A self-driving indoor robot feels its way with two soft safety edges round its foot. They need a firm, round back. Heights are from the floor, radii from the robot's centre.

- The edges have flat backs of 294 mm radius and cover heights 30 to 58 mm. A rubber skin over them grips the back's rims at 20 and 66 mm.
- Each edge has a 10 × 8 mm connector pointing inward at 44 mm height. The two lie opposite each other, 12 degrees off the fore-and-aft line.
- A flat steel ring, 291.9 mm in outer radius and 4 mm thick, carries the part. Its top lies at 66 mm.
- Caster wheels sweep out to 290 mm radius below the ring.
- Load: the robot drives against a 50 mm wide post with 190 N at 44 mm height.
- Dry indoor floors, now and then mopped. 150 a year.

Between the casters' 290 mm and the edges' 294 mm there is room for a thin band only. I make it from 2 mm DC01 strip, 46 mm high: laser-cut flat, rolled and butt-welded. Its inner radius of 292 mm slips over the ring with 0.1 mm to spare, and stitch welds from below join the two. Zinc plating follows the welding, so that the seams are covered too.

The post's 190 N acts 18 mm below the ring's underside: 3,420 Nmm on a 50 mm wide, 2 mm thick section is 103 MPa, which DC01 bears without yielding.

Two 22 × 14 mm windows with 3 mm corners let the connectors through with 3 mm or more all round. They are cut in the flat strip, so rolling needs no later drilling. Both rims stay plain for the rubber to grip.

CAD program (CadQuery, mm):

```python
"""Bumper hoop. The flat back of the safety edges. It is stitched round the bumper ring with MAG fillet welds from below."""

import cadquery as cq

BUMPER_R = 310
HOOP_R, HOOP_T, HOOP_Z = 294, 2, (20, 66)
EDGE_Z = 44
EDGE_TAIL = 12
TAIL_WINDOW = (22, 14, 3)

width, height, radius = TAIL_WINDOW
windows = (
    cq.Workplane("XY")
    .box(width, 2 * BUMPER_R, height)
    .edges("|Y")
    .fillet(radius)
    .rotate((0, 0, 0), (0, 0, 1), EDGE_TAIL)
    .translate((0, 0, EDGE_Z))
)

hoop = (
    cq.Workplane("XY")
    .workplane(offset=HOOP_Z[0])
    .circle(HOOP_R)
    .circle(HOOP_R - HOOP_T)
    .extrude(HOOP_Z[1] - HOOP_Z[0])
    .cut(windows)
)

result = hoop
```
